- Guides a sprung contact bridge on a contactor's moving carrier and holds its spring.
- Datum: the bridge's seat on the carrier; z up.
- Carrier: M3 threaded insert, flush with the seat, 6.5 mm of usable thread.
- Bridge: 1 or 2 mm thick, with a 4.3 mm hole. It slides up 2 mm each time the contacts close and must tilt a little so that both ends touch.
- Spring: 4.6 mm inside, up to 5.8 mm outside. Its upper end must sit at z = 11, without adjustment.
- Greatest spring force: 8.4 N.
- Cover above the carrier at rest: roof at z = 13.5, with a 9.5 mm sight hole over the pin.
- Fitted and removed from above with a flat screwdriver.
- Each starter has five, so 250,000 a year.

The spring's fitted length sets the contact force, so the pin has to fix it by shape. A 4 mm shank, 11 mm long, ends in a shoulder above the M3 thread. Screwed home, the shoulder stops at the seat and the head's underside stands at z = 11. Each closing jolts the pin, and every turn it backed out would slacken the spring by 0.5 mm, so thread-locking adhesive, of a grade that a screwdriver can still undo, keeps it home.

The shank has 0.15 mm a side in the bridge's hole, so the bridge slides and can tilt, and 0.3 mm a side inside the spring. The 7.5 mm head overlaps the larger spring by 0.85 mm all round. It is 2 mm thick, which keeps it 0.5 mm below the roof, and has a 0.8 mm screwdriver slot.

Strength decides little: 8.4 N on the thread's 5 mm² is 1.7 N/mm². Quantity decides the process. Soft C10C steel is cold headed and its thread rolled, with no turning waste. The head needs 88 mm³, or 7 mm of 4 mm stock: 1.8 diameters, short enough to upset without buckling. Zinc plating protects it.

The part in build123d (millimetres):

```python
"""Guide pin."""

from build123d import *

UP = (Align.CENTER, Align.CENTER, Align.MIN)
DOWN = (Align.CENTER, Align.CENTER, Align.MAX)
CUT = Mode.SUBTRACT
GUIDE_D, GUIDE_L, GUIDE_HEAD, GUIDE_THREAD = 4, 11, (7.5, 2), 5

with BuildPart() as pin:
    Cylinder(1.5, GUIDE_THREAD, align=DOWN)  # M3
    Cylinder(GUIDE_D / 2, GUIDE_L, align=UP)
    with Locations((0, 0, GUIDE_L + GUIDE_HEAD[1])):
        Cylinder(GUIDE_HEAD[0] / 2, GUIDE_HEAD[1], align=DOWN)
        Box(GUIDE_HEAD[0], 0.8, 0.9, align=DOWN, mode=CUT)

result = pin.part
```
